A line of light runs round a mower's nose and down its flank. This is the left half. Positions (x forward, y left, z up) are in mm from the ground under the rear axle.

- Face flush with the sensor band below. Plan at z 205: (200, 232), (280, 222), (447, 106), (460, 0), corners rounded 80, 26 and 600, leaning in 1° upward.
- Roof edge: z 221, then from (285, 221) down to (221, 131) in x and z, the corner rounded 28.
- Band edge: z 205, then from (290, 205) down to (239, 131), the corner rounded 50.
- Trim below at z 131.
- Centre lens: half width 8.5 at z 205, 19 at z 221.
- Clamped between band (z 205) and roof bosses (z 208) by 5 mm screws at (423, 95) and (318, 167).
- LED strips 7 wide, 2.5 thick: 56, 150 and 60 long, for nose, flank and leg.
- Sun, bumps. 20,000 a year.

Light and bumps together call for PC, moulded in one piece so that the line has no joint between nose and leg. Plain PC yellows and turns brittle in the sun, so the grade must be UV-stabilised.

The visible wall is 3 to 3.5 mm thick. It keeps 0.4 mm from the roof, the centre lens and the trim, so a bump doesn't grind the edges.

A flange 3 mm thick reaches back to 31 mm behind the face. It fills the space between band and roof bosses, so the two screws that clamp those also hold the guide. The flange needs no fastener of its own, but the leg does need a hold at its foot. The flange is also the shelf for the nose and flank strips, which emit sideways into the wall close in front of them.

The flange ends at x = 306, because the leg turns down behind it. There the third strip is glued flat on the inner face. The leg is about 14 mm wide, enough for a 7 mm strip.

The leg is about 100 mm long and only 3 mm thick. With its foot free, 1 N there bends it by nearly 5 mm (100³ / (3 × 2,300 × 31.5)), and about 13 N makes it yield. So a tongue 2 mm thick, 10 mm long and 4 mm deep reaches from the foot down through the trim's top, which is 2.5 mm thick. With the foot held, 1 N halfway down the leg bends it by 0.13 mm (7 × 100³ / (768 × 2,300 × 31.5)). The trim is fitted after the guide and rises into place, so its slot slips over the tongue.

The trim's designer is asked for that slot: 11 × 2.4 mm, centred on (230, 228) and parallel with the leg's face, with its mirror image for the right half. It leaves the tongue 0.2 mm of play on each face and 0.5 mm at each end. Without the slot, the trim can't close against the guide.

The model, in FreeCAD:

```python
"""Left light guide."""

import math
import FreeCAD as App
import Part
from FreeCAD import Vector

WALL = 3
DRAFT = 1
ROOT_R = 1
SHUT_OFF = 3.5  # the lean of an edge along which one half of a mould shuts on the other
SEAM = 0.4  # between neighbouring covers
CLEAR = 5.5
LIP_Z, LIP_FOOT_X, LIP_KNEE_X = 221, 221, 285
BAND_PLAN = [(200, 232), (280, 222, 80), (447, 106, 26), (460, 0, 600)]
BAND_Z, BAND_FOOT_X, BAND_KNEE_X = 205, 239, 290
BAND_FLANGE, FLANGE_X = 31, 306
LENS_TOP = 19
LENS_FOOT = 8.5
TOWER_AT = (423, 95)
BAND_SCREW_AT = (318, 167)
TONGUE, TONGUE_AT, TONGUE_TURN = (10, 2, 4), (230, 228, 130.6), -7.1  # length, thickness and depth; the middle of the leg's foot; parallel with the leg's face
SKIRT_Z, SKIRT_TOP, NOSE_TOP = 59, 131, 178  # at x = 153, the front of the wheel arch; they close in toward the nose
RAMP_Y = (212, 144)  # where the top climbs from the skirt to the nose
SKIRT_TAPER = 0.6
ARCH = (153, 142, 186)

XY = App.Placement()
XZ = App.Placement(Vector(), App.Rotation(Vector(1, 0, 0), 90))
YZ = App.Placement(Vector(), App.Rotation(Vector(1, 1, 1), 120))


def tan(degrees):
    return math.tan(math.radians(degrees))


def whole(half):
    """A symmetric outline from its left half."""
    return [*half, *((p[0], -p[1], *p[2:]) for p in reversed(half) if p[1])]


def outline(corners, inset=0, z=0):
    """A flat wire at height z through corners (u, v, radius), drawn in by inset."""
    if sum(a[0] * b[1] - a[1] * b[0] for a, b in zip(corners, [*corners[1:], corners[0]])) < 0:
        corners = corners[::-1]
    spots, runs = [Vector(p[0], p[1], z) for p in corners], []
    for k, spot in enumerate(spots):
        come = (spot - spots[k - 1]).normalize()
        go = (spots[(k + 1) % len(spots)] - spot).normalize()
        turn = math.atan2(come.cross(go).z, come.dot(go))
        inward = Vector(-(come + go).y, (come + go).x, 0).normalize()
        spot, hand = spot + inward * (inset / math.cos(turn / 2)), math.copysign(1, turn)
        r = corners[k][2] - inset * hand if len(corners[k]) > 2 and corners[k][2] else 0
        if r > 0:
            reach = r * math.tan(abs(turn) / 2)
            middle = spot + inward * (hand * r * (1 / math.cos(turn / 2) - 1))
            runs.append([spot - come * reach, middle, spot + go * reach])
        else:
            runs.append([spot])
    edges = []
    for run, following in zip(runs, runs[1:] + runs[:1]):
        if len(run) > 1:
            edges.append(Part.Arc(*run).toShape())
        edges.append(Part.LineSegment(run[-1], following[0]).toShape())
    return Part.Wire(edges)


def rect(x0, x1, y0, y1, r=0):
    return [(x0, y0, r), (x1, y0, r), (x1, y1, r), (x0, y1, r)]


def prism(corners, z0, z1, draft=DRAFT, inset=0, at=None, on=XY):
    """The outline, true to size at height at (z0), from z0 to z1; it narrows toward z1 by the draft."""
    inset -= abs(z0 - (z0 if at is None else at)) * tan(draft)
    start = outline(corners, inset, z0)
    if draft:
        end = outline(corners, inset + abs(z1 - z0) * tan(draft), z1)
        solid = Part.makeLoft([start, end], True, True)
    else:
        solid = Part.Face(start).extrude(Vector(0, 0, z1 - z0))
    solid.Placement = on
    return solid


def block(x0, x1, y0, y1, z0, z1):
    return Part.makeBox(x1 - x0, y1 - y0, z1 - z0, Vector(x0, y0, z0))


def across(corners, inset=0):
    """A side outline (x, z), run across the mower."""
    return prism(corners, -320, 320, 0, inset, on=XZ)


def peg(at, d, z0, z1):
    """A round of diameter d from z0 to z1."""
    return Part.makeCylinder(d / 2, z1 - z0, Vector(at[0], at[1], z0))


def ramp(drop=0, foot=SKIRT_Z):
    """All that lies under the top of the trim, which climbs from the skirts on the flanks to the nose; drop draws it in."""
    half = [(315, foot), (315, SKIRT_TOP), (RAMP_Y[0], SKIRT_TOP, 45), (RAMP_Y[1], NOSE_TOP, 22)]
    corners = [*half, *((-p[0], *p[1:]) for p in reversed(half))]
    return prism(corners, 100, 560, SKIRT_TAPER, drop, at=ARCH[0], on=YZ)


def lip_line(foot_x, knee_x, z, radius):
    """The side outline of all that lies ahead of and under an edge of the light guide."""
    run = (knee_x - foot_x) / (z - SKIRT_TOP)
    return [(foot_x - run * 60, SKIRT_TOP - 60), (knee_x, z, radius), (520, z), (520, SKIRT_TOP - 60)]


SHELL_EDGE = lip_line(LIP_FOOT_X, LIP_KNEE_X, LIP_Z, 28)
BAND_EDGE = lip_line(BAND_FOOT_X, BAND_KNEE_X, BAND_Z, 50)


def band_wall(inset=0, top=230):
    return prism(whole(BAND_PLAN), 100 - inset, top, inset=inset, at=BAND_Z)


def flange_room(z):
    """The room behind the band or a light guide, which leaves a flange whose underside is at z."""
    room = band_wall(WALL).cut(block(FLANGE_X, 500, -250, 250, z, 240))
    return room.fuse(band_wall(BAND_FLANGE)).removeSplitter()


def lens_wedge(grow=0):
    slope = (LENS_TOP - LENS_FOOT) / (LIP_Z - BAND_Z)
    half = [(LENS_FOOT - 8 * slope, BAND_Z - 8), (LENS_TOP + 8 * slope, LIP_Z + 8)]
    return prism([*half, *((-y, z) for y, z in reversed(half))], 380, 510, 0, -grow, on=YZ)


def lens_room(wall):
    """The room over the flange of a light guide or the centre lens; its corner is rounded, but for the short stretch at the lens."""
    floor = BAND_Z + WALL
    square = prism(whole(BAND_PLAN), floor, 240, -DRAFT, wall)
    edges = [e for e in square.Edges if e.BoundBox.ZMax < floor + 1 and e.CenterOfMass.x > BAND_PLAN[0][0] + 10]
    room = square.makeFillet(ROOT_R, edges)
    return room.fuse(square.common(block(400, 500, -LENS_TOP - 1, LENS_TOP + 1, 200, 250))).removeSplitter()


def foot_tongue():
    """Reaches from the leg's foot into a slot in the trim; it narrows toward its tip, so that it leaves the mould."""
    (length, thickness, depth), (x, y, z) = TONGUE, TONGUE_AT
    on = App.Placement(Vector(x, y, 0), App.Rotation(Vector(0, 0, 1), TONGUE_TURN))
    return prism(rect(-length / 2, length / 2, -thickness / 2, thickness / 2), z + 1, z - depth, at=z, on=on)


over_flange = across([(FLANGE_X, BAND_Z + WALL), (520, BAND_Z + WALL), (520, 250), (FLANGE_X - 3, 250)])

form = band_wall()
form = form.common(across(SHELL_EDGE, inset=SEAM))
form = form.common(prism(rect(150, 520, 0, 300), 90, 240, SHUT_OFF))
form = form.cut(lens_wedge(SEAM))
form = form.cut(lens_room(WALL + 0.5).common(over_flange))

room = [flange_room(BAND_Z - 1).cut(over_flange), across(BAND_EDGE), ramp(-SEAM, 30)]
room += [peg(at, CLEAR, 195, 215) for at in (TOWER_AT, BAND_SCREW_AT)]
for piece in room:
    form = form.cut(piece)

result = form.fuse(foot_tongue()).removeSplitter()
Part.show(result)
```
